- Three quarter-turn latches hold an aircraft's hatch. One crank on each spindle links them through rods, so that all open together.
- Datum: spindle axis.
- Spindle: 7 mm square, 10 long; the latch's cam takes 6 of that.
- One rod runs along the hatch, another across it. They join by ball studs with M5 threads, 4 long; the ball's centre stands 9 mm off the crank's face.
- Travel: 90°, without the rods locking at either end.
- Turning all three latches takes about 2 N m with greased cams. The pilot pulls on the lengthwise rod and should need less than 100 N; with dry cams the pull may reach 130 N.
- 18 a year, all alike.

The spindle leaves 4 mm for the crank, so it is 4 mm 6061-T6 plate, cut by laser. The square hole is 7.2 mm, an easy fit on the spindle.

Each arm starts at 45° to its own rod and ends at 45° on the other side. The rod never comes in line with the arm, so it can't lock. The lengthwise rod's arm is 40 mm long: 2 N m / (0.040 × sin 45°) = 71 N at the pilot's hand. The cross rod's arm is 60 mm long.

The arms are 16 mm wide round the M5 threads. At the edge of the 24 mm hub a 130 N pull square to the arm gives 130 × 28 / 171 = 21 MPa of bending in the plate's plane. The ball stands 11 mm off the plate's middle, so the pull also bends the arm out of that plane, most at the ends of the travel. There 92 N act along the arm and 92 N across it: 92 × 28 / 171 + 92 × 11 / 43 + 92 / 64 = 40 MPa. 6061-T6 yields at about 240 MPa.

The studs screw straight into the plate, which needs no nuts. Thread lock keeps them from shaking loose. The flat crank can be turned over where its spare arm would foul something. Tumbling rounds the edges.

The part in CadQuery (millimetres):

```python
"""Latch crank. Rods tie the three cranks together, so that the grip inside, or any handle outside, works all the latches."""

import math
import cadquery as cq

CRANK_T, CRANK_ARMS, CRANK_THREAD = 4, ((40, 45), (60, 135)), 5  # radius and angle of the arms for the long rod and the cross rod

CRANK_PINS = [
    (radius * math.cos(math.radians(angle)), radius * math.sin(math.radians(angle)))
    for radius, angle in CRANK_ARMS
]

crank = cq.Workplane("XY").circle(12).extrude(CRANK_T)
for (radius, angle), (x, y) in zip(CRANK_ARMS, CRANK_PINS):
    arm = cq.Workplane("XY").center(x / 2, y / 2).slot2D(radius + 16, 16, angle).extrude(CRANK_T)
    crank = crank.union(arm)

crank = crank.cut(cq.Workplane("XY").rect(7.2, 7.2).extrude(CRANK_T))
crank = crank.cut(
    cq.Workplane("XY").pushPoints(CRANK_PINS).circle(CRANK_THREAD / 2).extrude(CRANK_T)  # M5
)

result = crank
```
